Two fixed steel pins of 1.5 mm carry the gears of a small servo, and each needs its upper end held in a moulded nylon top case. There the pin meets a solid boss 5 mm across, with at least 2.7 mm of plastic between the boss's face and the outside; the pins end 1.1 and 1.3 mm above that face, and push sideways with up to 100 N when the servo stalls. The gear on the pin, greased and turning at up to 1,020 rpm, has its top 0.4 mm below the boss's face and must be kept from rising more than 0.1 mm; 40,000 seats are needed a year.

Pressed straight into the nylon, the pin would bear on 1.5 x 1.3 mm, or 51 MPa at 100 N. A bush 3 mm across, set 1.6 mm deep, brings that down to 21 MPa and still leaves 1 mm of boss round it.

The bush is 1.9 mm long, so 0.3 mm stands proud of the boss. Its end face is then 0.1 mm above the gear and serves as the thrust face, and the gear's top never rubs on plastic.

Free-cutting brass, C360, runs well against greased steel and is turned from bar. The outside is knurled to grip in the boss, with a 0.2 mm chamfer to start the press. The bore is reamed to 1.51 mm, a close slip fit, and has a 0.2 mm mouth that finds the pin when the case is lowered over both pins at once.

The part in CadQuery (millimetres):

```python
"""Pin seat."""

import cadquery as cq

EDGE = 0.1
PIN_D = 1.5
PIN_PLAY = 0.01
PIN_SEAT_D = 3
PIN_SEAT_H = 1.9

seat = (
    cq.Workplane("XY")
    .circle(PIN_SEAT_D / 2)
    .extrude(PIN_SEAT_H)
    .faces(">Z")
    .edges()
    .chamfer(2 * EDGE)
    .faces(">Z")
    .workplane()
    .hole(PIN_D + PIN_PLAY)
    .faces("<Z")
    .edges(cq.selectors.RadiusNthSelector(0))
    .chamfer(2 * EDGE)
)

result = seat
```
